This nut clamps a flared plastic tube onto the nose of a fitting. We use 60,000 a year.

All heights are from the fitting's flange face, which is 24 mm across. A 3/4-20 UNEF outside thread ends at 10 mm. The nose above it is 13.5 mm across and ends at 23.5 mm in a 45-degree cone, 10.65 mm across at the tip. The tube is 12.70 mm outside. Its cuff, up to 16.6 mm across, reaches down to 12 mm, and its wall on the cone is 1.4 mm.

Tightened, the nut's mouth should stand 1.8 mm off the flange. Run down empty, it should stop on the flange and clear the nose. A second nut sits on an axis at 90 degrees, crossing 14.2 mm below the flange face.

Expect 2.6 N m from gloved fingers or a spanner and 1180 N along the axis, with room air, fumes and splashes from -18 to 100 °C. Keep within 30 mm across and 37 mm above the flange. Steady the tube against bending.

This part sees only fumes and splashes, so strength decides the resin. The section behind the collar is 1.5 mm at its thinnest and would see 1180 / (π × 15.7 × 1.5) = 16 MPa of shear if it took the whole load. PVDF holds about 29 MPa cold but only about 12 at 100 °C, so as drawn the section is a third over its strength when hot, and the ribs between the pockets only bring it level. Before the nut is made, the pockets must go from 3.5 to 2 mm deep: that leaves 2.6 mm behind the collar, which sees 1180 / (π × 15.0 × 2.6) = 9.6 MPa. It is injection moulded on a threaded core that unscrews.

The collar is a 45-degree cone that meets the 13.0 mm bore 22.5 mm from the mouth, which lands the nut 1.8 mm off the flange. The chamber is 17.5 mm at most: wide enough for the cuff, yet inside the thread's 17.7 mm minor diameter, so the core can leave.

Eighteen grooves serve the fingers. They are open at the mouth, so ribs in the mould can hold the nut while the core turns. A 22 mm hexagon takes the spanner. Six pockets, 3.5 mm deep, thin its walls to about 1 mm. The bore runs on through a sleeve to 30 mm and steadies the tube.

The part in build123d (millimetres):

```python
"""Nut. Its heights are measured from its mouth, which stands 1.8 mm off the fitting's flange when tightened.

The fitting's FLANGE_AT, SEAT, THREAD_END and TIP are measured from where the two nuts' axes cross.
"""

from math import radians, sqrt, tan
from build123d import *

DRAFT = 0.5
SLOPE = tan(radians(DRAFT))
TUBE_D, FLARE_WALL = 12.7, 1.4  # flaring thins the wall from 1.57 to this on the slope
CUFF_L, CUFF_GAP = 11, 2.5  # the tube is flared 11 +/-0.5 deep from the nose tip, and ends clear of the thread
THREAD_D = 19.05
THREAD_CHAMFER = 0.7
TAKE_UP = 1.8  # the nut lands on the tube this far off the flange: 1.4 turns to tighten and retighten
FLANGE_D = 24
FLANGE_AT = 12.7
FLANGE_T = 1.5
THREAD_L = 10
NOSE_L = CUFF_L + CUFF_GAP
BORE_D = 9.65
TIP_LAND = 0.5
SEAT = FLANGE_AT + FLANGE_T
THREAD_END = SEAT + THREAD_L
TIP = THREAD_END + NOSE_L
TIP_R = BORE_D / 2 + TIP_LAND
NUT_L = 30
BARREL_D, BARREL_L = 25.6, 16.8
SHOULDER_R, SHOULDER_ANGLE = 1.5, 70
GROOVES, GROOVE_W, GROOVE_L = 18, 2.3, 15.6
HEX_AF, HEX_TOP = 22, 26.2
HEX_WALL = 1.1
RIB_T, POCKET_DEPTH, POCKET_R = 1, 3.5, 0.3
FLOOR_R = 0.25  # the collar's load passes under the pockets
SLEEVE_D = 16.6
ENTRY, NUT_THREAD_L = 0.4, THREAD_L + 2
CHAMBER_D, CHAMBER_R = 17.5, 1
COLLAR_BORE, COLLAR_LAND, COLLAR_R = TUBE_D + 0.3, 1.5, 0.5
COLLAR_AT = TIP - SEAT - TAKE_UP + FLARE_WALL * sqrt(2) - (COLLAR_BORE / 2 - TIP_R)
SLEEVE_BORE = COLLAR_BORE + 2 * (NUT_L - COLLAR_AT - COLLAR_LAND) * SLOPE

cone_w = (CHAMBER_D - COLLAR_BORE) / 2 - (COLLAR_AT - NUT_THREAD_L) * SLOPE
chamber_corner = (COLLAR_BORE / 2 + cone_w, COLLAR_AT - cone_w)
collar_edge = (COLLAR_BORE / 2, COLLAR_AT)
with BuildPart() as nut:
    # Barrel with a round shoulder
    with BuildSketch(Plane.XZ):
        with BuildLine():
            shoulder = CenterArc((BARREL_D / 2 - SHOULDER_R, BARREL_L), SHOULDER_R, 0, SHOULDER_ANGLE)
            apex = (shoulder @ 1).Y + (shoulder @ 1).X / tan(radians(SHOULDER_ANGLE))
            Polyline(shoulder @ 1, (0, apex), (0, 0), (BARREL_D / 2 - BARREL_L * SLOPE, 0), shoulder @ 0)
        make_face()
    revolve(axis=Axis.Z)
    # Grip grooves, open at the mouth, their floors flush with the body's flange
    with BuildSketch():
        with PolarLocations(BARREL_D / 2, GROOVES):
            Rectangle(GROOVE_W, GROOVE_W)
        Circle(FLANGE_D / 2, mode=Mode.SUBTRACT)
    extrude(amount=GROOVE_L, taper=DRAFT, mode=Mode.SUBTRACT)
    # Hexagon for a 22 mm spanner
    with BuildSketch(Plane.XY.offset(BARREL_L)):
        RegularPolygon(HEX_AF / 2, 6, major_radius=False)
    extrude(amount=HEX_TOP - BARREL_L, taper=DRAFT)
    # Sleeve that supports the tube
    with BuildSketch(Plane.XY.offset(HEX_TOP)):
        Circle(SLEEVE_D / 2)
    extrude(amount=NUT_L - HEX_TOP, taper=DRAFT)
    # Six pockets, which leave a rib to each corner
    with BuildSketch(Plane.XY.offset(HEX_TOP)) as pockets:
        RegularPolygon(HEX_AF / 2 - HEX_WALL, 6, major_radius=False)
        Circle(SLEEVE_D / 2, mode=Mode.SUBTRACT)
        with PolarLocations(HEX_AF / 2, 6):
            Rectangle(HEX_AF / 2, RIB_T, mode=Mode.SUBTRACT)
        fillet(pockets.vertices(), POCKET_R)
    extrude(amount=-POCKET_DEPTH, taper=DRAFT, mode=Mode.SUBTRACT)
    floor = HEX_TOP - POCKET_DEPTH
    fillet(nut.faces().filter_by(Plane.XY).filter_by_position(Axis.Z, floor - 1, floor + 1).edges(), FLOOR_R)
    # Entry, thread, chamber for the tube's cuff, collar and tube bore
    with BuildSketch(Plane.XZ) as room:
        Polygon((0, 0), (THREAD_D / 2 + ENTRY, 0), (THREAD_D / 2, ENTRY), (THREAD_D / 2, NUT_THREAD_L),
                (CHAMBER_D / 2, NUT_THREAD_L + THREAD_CHAMFER), chamber_corner, collar_edge,
                (COLLAR_BORE / 2, COLLAR_AT + COLLAR_LAND), (SLEEVE_BORE / 2, NUT_L), (0, NUT_L), align=None)
        fillet(room.vertices().sort_by_distance(chamber_corner)[0], CHAMBER_R)
        fillet(room.vertices().sort_by_distance(collar_edge)[0], COLLAR_R)
    revolve(axis=Axis.Z, mode=Mode.SUBTRACT)

result = nut.part
```
